Hair and fluff must be caught before they reach the fine filter in a robot vacuum's dust bin. Design the frame for a bought woven mesh, 71 x 34 x 0.3 mm, that does this and also holds the fine filter in place.

Datum: centre of the filter, on the inner face of the bin's rear wall; z into the bin, y up the wall. The fine filter's frame is 72 x 35 mm at the wall, tapers slightly and ends at z = 15. The wall leans back 8° from upright.

Two rails stand in the bin, 33.5 mm and more from the centre on each side. Their rear faces pass z = 16.8 at y = -19.1 and move away from the filter by 8.6° going up. Side walls stand 37.7 mm from centre. The pack slides in from above, until the lower edge of the mesh frame, at y = -19.1 and z = 10, meets two ribs on the bin's floor. A foam gasket of 1.5 mm between the fine filter's frame and the wall is then squeezed to 1 mm.

About 6 litres of air pass each second; a clogged mesh sees 700 Pa. Owners rinse it. 100,000 a year.

The rails and the leaning wall form a wedge-shaped gap, and the frame uses it to clamp the pack without a clip of its own. Two ribs on its front, 1.4 mm thick and 35 mm from centre, rise at the same 8.6° to about 4.9 mm. Their backs then lie flat on the rails, and pushing the pack down tightens it against the gasket, until the frame sits on the ribs of the bin's floor.

The frame is a shallow cap of 75.2 x 38.2 mm. It slips 5 mm over the fine filter with about 0.14 mm a side, and has 0.1 mm to the bin's side walls. The mesh is glued to the floor of the cap, in the 0.3 mm left over the filter.

Two bars of 2 mm divide the front into three panes of 20.7 x 29 mm, 1,800 mm² in all. Air passes them at 3.3 m/s. The air pushes a clogged mesh off the bars, toward the fine filter, but with only 1.3 N, which the glue on about 600 mm² of rim and bars holds easily.

ABS withstands rinsing, and injection moulding draws the cap and ribs straight apart, without slides.

The part in FreeCAD (millimetres):

```python
"""Mesh frame."""

from math import radians, tan

import FreeCAD as App
import Part
from FreeCAD import Vector

RIB = 1.4
DRAFT = 0.6
BIN_LEAN = 8
FILTER_W = 72
FILTER_H = 35
FILTER_T = 15
FILTER_RIM = 3
RAIL_Y = 33.5


def centred(length, width, r=0, at=(0, 0), z=0):
    """A rectangular wire at height z, its corners rounded to the radius r."""
    x, y = length / 2, width / 2
    middle = Vector(at[0], at[1], z)
    if not r:
        corners = [middle + Vector(*p, 0) for p in ((x, y), (-x, y), (-x, -y), (x, -y))]
        return Part.makePolygon(corners + corners[:1])
    x, y = x - r, y - r
    arcs = [
        Part.makeCircle(r, middle + Vector(cx, cy, 0), Vector(0, 0, 1), angle, angle + 90)
        for cx, cy, angle in ((x, y, 0), (-x, y, 90), (-x, -y, 180), (x, -y, 270))
    ]
    edges = []
    for arc, following in zip(arcs, arcs[1:] + arcs[:1]):
        start = arc.valueAt(arc.LastParameter)
        end = following.valueAt(following.FirstParameter)
        edges += [arc, Part.makeLine(start, end)]
    return Part.Wire(edges)


def prism(length, width, r, at, z0, z1, draft=DRAFT):
    """The rectangle at z0, drawn to z1 and narrowing by the draft."""
    base = centred(length, width, r, at, z0)
    if not draft:
        return Part.Face(base).extrude(Vector(0, 0, z1 - z0))
    inset = abs(z1 - z0) * tan(radians(draft))
    end = centred(length - 2 * inset, width - 2 * inset, r - inset if r else 0, at, z1)
    return Part.makeLoft([base, end], True, True)


def along(profile, x0, x1):
    """A side profile (y, z), drawn from x0 to x1."""
    points = [Vector(x0, y, z) for y, z in profile]
    return Part.Face(Part.makePolygon(points + points[:1])).extrude(Vector(x1 - x0, 0, 0))


MESH_Z, MESH_TOP, MESH_WALL = FILTER_T - 5, FILTER_T + 1.8, 1.4
MESH_W, MESH_H = FILTER_W + 2 * MESH_WALL + 0.4, FILTER_H + 2 * MESH_WALL + 0.4

pane = (FILTER_W - 2 * FILTER_RIM - 4) / 3
frame = prism(MESH_W, MESH_H, 3.5, (0, 0), MESH_Z, MESH_TOP)
frame = frame.cut(prism(FILTER_W + 0.1, FILTER_H + 0.1, 2.5, (0, 0), MESH_Z, FILTER_T + 0.3))
for k in (-1, 0, 1):
    frame = frame.cut(prism(pane, FILTER_H - 2 * FILTER_RIM, 1, (k * (pane + 2), 0), FILTER_T, MESH_TOP, 0))

# Wedges, whose backs stand upright against the bin's rails
foot, crest = -MESH_H / 2, MESH_H / 2 - 6
wedge = [(foot, MESH_TOP), (crest, MESH_TOP), (crest - 0.2, MESH_TOP + (crest - foot) * tan(radians(BIN_LEAN + DRAFT)))]
wedges = [
    along(wedge, -MESH_W, MESH_W).common(
        prism(RIB, MESH_H - 8, 0, (side * (RAIL_Y + 1.5), 0), MESH_TOP, MESH_TOP + 6)
    )
    for side in (1, -1)
]

result = frame.multiFuse(wedges).removeSplitter()
Part.show(result)
```
